Steering torque leaves our servo through this part: 0.75 N m at stall, with up to 94 N of rod pull at z 33.6. Heights z count from the heads of the case screws, 0.5 below the servo's bottom cover, in mm.

- Bearings 6 x 10 x 2.5 start at z 14.35 and z 23.2.
- A ten-tooth pinion, module 0.4, 20°, shift +0.4, stands 9.8 away, z 17.65 to 20.7; ratio 3.9. A wheel of 12.66 turns above it on the same axis, up to z 22.8.
- Horns need the 23-tooth spline, 5.9 over 5.3, up to z 31.1, and an M3 screw reaching 5.2 deep. Their sockets start at z 27.7, with a 90° countersink of 6.5.
- An O-ring at z 26.3, closed to 5.7, must slip over the shaft unharmed.
- A sensor drive, 3.6 x 4 x 1.8 with 1 mm corners, enters from below and ends at z 20.7.
- Two fixed blocks, feet at z 20.75, end the travel 95° either side of neutral. They can be met from 5 to 7 off the axis, on the side away from the pinion.

8,000 a year, greased.

Spline, stop, pocket and wheel in one piece leave no joint to slip. Metal injection moulding forms the odd shapes; the teeth are then hobbed, the M3 thread tapped, and the journals ground. 16MnCr5 can be case-hardened at the teeth and the stop.

The wheel has 39 teeth and a 2.6 mm face for 0.75 N m / 7.8 mm = 96 N. Shoulders of 6.5 mm locate the bearings and still clear the 12.66 mm wheel by 0.22 mm. The lower journal is 0.005 mm tight in its bearing, the upper 0.005 mm free, so that the upper bearing slides on.

The stop is a lug 2.6 mm wide, out to a radius of 7 mm. It points away from the pinion at neutral, so it never reaches the wheel above the pinion.

Two 18° cones, both starting at 5.2 mm, open the O-ring: one at the spline's end, one from its roots to the journal. The pocket for the sensor drive widens slightly toward the foot, so the drive enters easily and is gripped only at the far end.

CAD program (CadQuery, mm):

```python
"""Output gear. Heights as in the case, turned as at neutral."""

import math
import cadquery as cq

DRAFT = 0.5
LEAD_IN = 0.3  # chamfer at the shaft's foot
PRESSURE_ANGLE, SHIFT, SHORT_TIP, BACKLASH = 20, 0.4, 0.87, 0.01
FIRST_BACKLASH, THIRD_BACKLASH = 0.04, 0.02


class Gear:
    def __init__(self, module, teeth, shift, addendum=1, backlash=BACKLASH):
        self.module, self.teeth, self.shift = module, teeth, shift
        self.addendum, self.backlash = addendum, backlash


MOTOR_PINION, FIRST_WHEEL = Gear(0.3, 9, SHIFT, SHORT_TIP), Gear(0.3, 35, -SHIFT, backlash=FIRST_BACKLASH)
FIRST_PINION, SECOND_WHEEL = Gear(0.3, 10, SHIFT, SHORT_TIP), Gear(0.3, 35, -SHIFT)
SECOND_PINION, THIRD_WHEEL = Gear(0.3, 10, SHIFT, SHORT_TIP), Gear(0.3, 41, -SHIFT, backlash=THIRD_BACKLASH)
THIRD_PINION, OUTPUT_WHEEL = Gear(0.4, 10, SHIFT, SHORT_TIP), Gear(0.4, 39, -SHIFT)
STAGES = [(MOTOR_PINION, FIRST_WHEEL), (FIRST_PINION, SECOND_WHEEL), (SECOND_PINION, THIRD_WHEEL), (THIRD_PINION, OUTPUT_WHEEL)]
CENTRES = [pinion.module * (pinion.teeth + wheel.teeth) / 2 for pinion, wheel in STAGES]
OUTPUT_WHEEL_Z, OUTPUT_WHEEL_T = 17.85, 2.6  # case-hardened: 1580 MPa at stall, 910 all day
BORE_LEAD = 0.15
BEARING_PRESS = 0.005


def pitch_d(gear):
    return gear.module * gear.teeth


def tip_d(gear):
    return gear.module * (gear.teeth + 2 * gear.shift + 2 * gear.addendum)


def root_d(gear):
    return gear.module * (gear.teeth + 2 * gear.shift - 2.5)


def polar(radius, angle, centre=(0, 0)):
    return centre[0] + radius * math.cos(math.radians(angle)), centre[1] + radius * math.sin(math.radians(angle))


def bearing_to(a, b):
    return math.degrees(math.atan2(b[1] - a[1], b[0] - a[0]))


OUTPUT_XY, FIRST_XY, SECOND_ANGLE = (9.25, 0), (-11.4, 0), 32
SECOND_XY = polar(CENTRES[1], SECOND_ANGLE, FIRST_XY)
SPAN = math.dist(SECOND_XY, OUTPUT_XY)
SWING = math.degrees(math.acos((CENTRES[2] ** 2 + SPAN**2 - CENTRES[3] ** 2) / (2 * CENTRES[2] * SPAN)))
THIRD_XY = polar(CENTRES[2], bearing_to(SECOND_XY, OUTPUT_XY) - SWING, SECOND_XY)
BEARING, LOW_BEARING_Z, TOP_BEARING_Z = (6, 10, 2.5), 14.35, 23.2
SHOULDER_D = 6.5
SHAFT_FOOT_Z, SHAFT_TOP_Z = 14.45, 31.1
SPLINE_TEETH, SPLINE_D, SPLINE_ROOT_D, SPLINE_LAND = 23, 5.9, 5.3, 0.16
TAP_D, TAP_PITCH, TAP_DEPTH, TAP_DRILL_DEPTH = 3, 0.5, 6, 7.5
STOP_ANGLE, STOP_LUG_R, STOP_LUG_W, STOP_LUG_Z = round(bearing_to(THIRD_XY, OUTPUT_XY)), 7, 2.6, 22.9
INSERT_L, INSERT_W, INSERT_R, INSERT_T, INSERT_Z = 4, 3.6, 1, 1.8, 18.9
SEAL_LEAD_ANGLE, SEAL_LEAD_D, SEAL_LEAD_R, SEAL_LEAD_Z = 18, 5.2, 1, 28.3  # ISO 3601-2; the lower cone ends inside the horn's countersink


def level(z):
    return cq.Workplane("XY", origin=(0, 0, z))


def slope(height, angle=DRAFT):
    return height * math.tan(math.radians(angle))


def flank(gear):
    """One flank of a tooth, from the base circle to the tip: radius, and degrees from the tooth's middle."""
    pressure = math.radians(PRESSURE_ANGLE)
    base = pitch_d(gear) / 2 * math.cos(pressure)
    thickness = gear.module * (math.pi / 2 + 2 * gear.shift * math.tan(pressure)) - gear.backlash
    points = []
    for k in range(5):
        radius = base + (tip_d(gear) / 2 - base) * (k / 4) ** 1.5
        roll = math.acos(base / radius)
        half = thickness / pitch_d(gear) + math.tan(pressure) - pressure - math.tan(roll) + roll
        points.append((radius, math.degrees(half)))
    return points


def toothed(gear, z, height):
    """A gear raised from z, with a tooth on +x."""
    side, step = flank(gear), 360 / gear.teeth
    foot, foot_half, tip = root_d(gear) / 2, side[0][1], side[-1][0]
    outline = level(z).moveTo(*polar(foot, -foot_half))
    for middle in (k * step for k in range(gear.teeth)):
        rising = [polar(radius, middle - half) for radius, half in side]
        falling = [polar(radius, middle + half) for radius, half in reversed(side)]
        outline = (
            outline.lineTo(*rising[0])
            .spline(rising[1:], includeCurrent=True)
            .threePointArc(polar(tip, middle), falling[0])
            .spline(falling[1:], includeCurrent=True)
            .lineTo(*polar(foot, middle + foot_half))
            .threePointArc(polar(foot, middle + step / 2), polar(foot, middle + step - foot_half))
        )
    return outline.close().extrude(height)


def spline_outline():
    """Straight vee teeth, as thick as their gaps at half height, with a tooth on +x."""
    step = 360 / SPLINE_TEETH
    tip, root = SPLINE_LAND * step / 2, (1 - SPLINE_LAND) * step / 2
    tooth = [(SPLINE_ROOT_D, -root), (SPLINE_D, -tip), (SPLINE_D, tip), (SPLINE_ROOT_D, root)]
    return [polar(d / 2, k * step + turn) for k in range(SPLINE_TEETH) for d, turn in tooth]


def turned(*points):
    """A round body about z, from its half section (radius, z)."""
    return cq.Workplane("XZ").polyline(points).close().revolve(360, (0, 0, 0), (0, 1, 0))


def insert_outline(grow=0):
    return cq.Sketch().rect(INSERT_W + grow, INSERT_L + grow).vertices().fillet(INSERT_R + grow / 2)


def seal_lead(radius):
    """The length in which a lead-in of the shaft ring rises to that radius."""
    return (radius - SEAL_LEAD_D / 2) / slope(1, SEAL_LEAD_ANGLE)


def output_shaft():
    """The output gear without its wheel, pocket and thread."""
    low, top, shoulder = (BEARING[0] + BEARING_PRESS) / 2, (BEARING[0] - BEARING_PRESS) / 2, SHOULDER_D / 2
    end, journal_z = SEAL_LEAD_D / 2, SEAL_LEAD_Z - seal_lead(top)
    low_shoulder_z, wheel_top = LOW_BEARING_Z + BEARING[2], OUTPUT_WHEEL_Z + OUTPUT_WHEEL_T
    shaft = turned((0, SHAFT_FOOT_Z), (low - LEAD_IN, SHAFT_FOOT_Z), (low, SHAFT_FOOT_Z + LEAD_IN), (low, low_shoulder_z), (shoulder, low_shoulder_z),
                   (shoulder, TOP_BEARING_Z), (top, TOP_BEARING_Z), (top, journal_z), (end, SEAL_LEAD_Z), (0, SEAL_LEAD_Z))
    shaft = shaft.edges(cq.selectors.NearestToPointSelector((0, 0, journal_z))).fillet(SEAL_LEAD_R)
    # Spline: its grooves run out on the journal's lead-in, and its end tapers down to the roots
    spline = (
        level(journal_z).polyline(spline_outline()).close().extrude(SHAFT_TOP_Z - journal_z)
        .intersect(turned((0, journal_z), (end + slope(SHAFT_TOP_Z - journal_z, SEAL_LEAD_ANGLE), journal_z), (end, SHAFT_TOP_Z), (0, SHAFT_TOP_Z)))
    )
    # Stop lug
    lug_x = math.sqrt(STOP_LUG_R**2 - (STOP_LUG_W / 2) ** 2)
    lug = (
        level(wheel_top)
        .moveTo(0, -STOP_LUG_W / 2)
        .lineTo(lug_x, -STOP_LUG_W / 2)
        .threePointArc((STOP_LUG_R, 0), (lug_x, STOP_LUG_W / 2))
        .lineTo(0, STOP_LUG_W / 2)
        .close()
        .extrude(STOP_LUG_Z - wheel_top)
        .rotate((0, 0, 0), (0, 0, 1), STOP_ANGLE)
    )
    return shaft.union(spline).union(lug)


def insert_pocket():
    """It keys the sensor insert at its far end, and widens toward the shaft's foot."""
    depth = INSERT_Z - SHAFT_FOOT_Z
    key = level(INSERT_Z).placeSketch(insert_outline()).extrude(INSERT_T)
    return key.union(level(SHAFT_FOOT_Z).placeSketch(insert_outline(2 * slope(depth))).extrude(depth, taper=DRAFT))


gear = (
    output_shaft()
    .union(toothed(OUTPUT_WHEEL, OUTPUT_WHEEL_Z, OUTPUT_WHEEL_T))
    .cut(insert_pocket())
)
# M3 for the horn screw
drill_r = (TAP_D - TAP_PITCH) / 2
thread = turned((0, 0), (TAP_D / 2 + BORE_LEAD, 0), (TAP_D / 2, -BORE_LEAD), (TAP_D / 2, -TAP_DEPTH), (drill_r, -TAP_DEPTH), (drill_r, -TAP_DRILL_DEPTH),
                (0, -TAP_DRILL_DEPTH - slope(drill_r, 31)))

result = gear.cut(thread.translate((0, 0, SHAFT_TOP_Z)))
```
